Pupils bolt 10 mm thick ABS beams together and always drop the nut. We want a thread that lives in the beam: 70,000 a year.

The beam's hole is 4.6 or 4.7 mm in the middle, depending on its direction, 0.1 mm wider near the faces, and has a 90 degree countersink of 7 mm on both faces. Halfway through the beam a second hole of the same kind crosses it at right angles. Count depth from the face where the M3 screw enters. The shortest screw reaches 5 mm in, the longest 7.1, and the thread must be ready for both. On the far face nothing may stand proud, because other parts lie against it.

A hand-tightened screw pulls with about 200 N. The thread must not turn with the screw or fall out when the beam is loose, and it will be used for years in dry rooms.

A thread cut in ABS would wear out, so this is a steel sleeve, pressed in from the far face. At 70,000 a year it is cold headed and pierced, then tapped M3 right through and nickel plated.

The shank is 4.7 mm and the whole sleeve 8 mm long. With its head just below the far face, its end lies 1.9 mm behind the entry face. The shortest screw then has 3.1 mm of thread, about one diameter, and the longest still finds an open end.

The head is a 90 degree cone up to 6.3 mm, which sits in the countersink. It bears on a ring of 13 mm², so 200 N gives 15 MPa on the plastic. A sleeve without a head would hang on friction alone.

A straight knurl, rolled on the shank 0.1 mm proud, stops it turning and keeps it in. It runs from 1.5 to 6.5 mm below the top of the head. Its first millimetre bites all round, the rest only where the crossing hole leaves some wall. The tip is tapered over 0.6 mm to start it in the hole.

CAD program (FreeCAD, mm):

```python
"""Sleeve nut. The countersunk nut that is pressed flush into a beam's hole; its knurl keeps it there and stops it turning.

z = 0 is the top of the head, 0.14 mm below the beam's far face; the screw comes from below, where the entry face lies at z = -9.86.
The knurl is not drawn: it runs from z = -6.5 to z = -1.5.
"""

import FreeCAD as App
import Part
from FreeCAD import Vector

HOLE = 4.7
M3 = 3
M3_HEAD = 6.72
SLEEVE = HOLE
SLEEVE_LENGTH = 8
SLEEVE_LEAD = 0.6


def turned(*points):
    """A body of revolution about z through (radius, z) points."""
    corners = [Vector(r, 0, z) for r, z in points]
    profile = Part.Face(Part.makePolygon(corners + corners[:1]))
    return profile.revolve(Vector(0, 0, 0), Vector(0, 0, 1), 360)


SLEEVE_PROFILE = ((SLEEVE / 2 - 0.3, -SLEEVE_LENGTH), (SLEEVE / 2, SLEEVE_LEAD - SLEEVE_LENGTH), (SLEEVE / 2, (SLEEVE - M3_HEAD) / 2), (M3_HEAD / 2 - 0.2, -0.2), (M3_HEAD / 2 - 0.2, 0))

result = turned((M3 / 2, 0), (M3 / 2, -SLEEVE_LENGTH), *SLEEVE_PROFILE)
Part.show(result)
```
